The front skirt of a carrier robot ends in a bare sheet edge at ankle height. Give that edge a finish that can't cut anyone.

Datum: the floor, midway between the drive wheels; y to the rear. The skirt is 1.2 mm steel, 500 mm wide outside, with corners of 35 mm radius. Its sides are upright and end at y = -105.8. Its front leans out toward the floor by 29 degrees and, carried on, would reach y = -385 at a height of 100 mm. The sheet stops 109 mm above the floor in front and 107.2 mm at the sides. Nothing may hang below 100 mm.

The robot can push against an obstacle with 250 N. The skirt is painted, and the joint shows. 600 a year.

A hem folded round curved, leaning corners would wrinkle. A round tube, welded under the edge, gives a smooth radius everywhere and follows the corners with plain bends.

I take 8 mm tube with a 1 mm wall. Its centre is 104 mm above the floor, so it fills the height left under the sheet to within 1 mm, which the weld closes. Its outside is flush with the sides at 500 mm, and in front it touches the line of the leaning face. Its foremost point is at y = -382.

It is a U with two bends of 33 mm centre-line radius, about four diameters, which thin tube takes without collapsing. The legs end level with the skirt's sides. Square-cut rims on their open ends could still cut a hand that reaches under the skirt, so each rim is rounded by 0.4 mm, inside and out, before the tube is welded in. Of the 1 mm wall, 0.2 mm stays flat.

The tube also stiffens the edge: its second moment is 137 mm4, where 8 mm of bare sheet has about 1 against bending inward. Mild steel welds to the skirt; the seam is ground and painted with it.

CAD program (FreeCAD, mm):

```python
"""Bumper bead. z = 0 is its centre line."""

import math
import FreeCAD as App
import Part
from FreeCAD import Vector

WIDTH = 500
LENGTH = 710
HEM_Z = 100
SLOT_FLOOR_Z = 155
FLARE = 30  # the bumper's hem stands this far before the body
SLOT_END_Y = -105
SKIN = 1.2
SEAM = 0.8
BEAD_D, BEAD_WALL, BEAD_R = 8, 1, 33  # a tube, welded in flush, rounds the bumper's lower edge
BEAD_RIM_R = 0.4  # rounds the rims of its open ends, inside and out
FRONT_Y = -LENGTH / 2
BUMPER_H = SLOT_FLOOR_Z - SKIN - HEM_Z
BUMPER_LEAN = math.atan2(FLARE, BUMPER_H)
BEAD_X, BEAD_Y = (WIDTH - BEAD_D) / 2, FRONT_Y - FLARE + BEAD_D / 2 * (1 + math.sin(BUMPER_LEAN)) / math.cos(BUMPER_LEAN)

end = SLOT_END_Y - SEAM
bend_x, bend_y = BEAD_X - BEAD_R, BEAD_Y + BEAD_R
path = Part.Wire([
    Part.makeLine(Vector(-BEAD_X, end, 0), Vector(-BEAD_X, bend_y, 0)),
    Part.makeCircle(BEAD_R, Vector(-bend_x, bend_y, 0), Vector(0, 0, 1), 180, 270),
    Part.makeLine(Vector(-bend_x, BEAD_Y, 0), Vector(bend_x, BEAD_Y, 0)),
    Part.makeCircle(BEAD_R, Vector(bend_x, bend_y, 0), Vector(0, 0, 1), 270, 360),
    Part.makeLine(Vector(BEAD_X, bend_y, 0), Vector(BEAD_X, end, 0)),
])


def rod(radius):
    profile = Part.Wire([Part.makeCircle(radius, Vector(-BEAD_X, end, 0), Vector(0, -1, 0))])
    return path.makePipeShell([profile], True, False)


bead = rod(BEAD_D / 2).cut(rod(BEAD_D / 2 - BEAD_WALL))
rims = [e for e in bead.Edges if abs(e.CenterOfMass.y - end) < 1e-3]
bead = bead.makeFillet(BEAD_RIM_R, rims)

result = bead
Part.show(result)
```
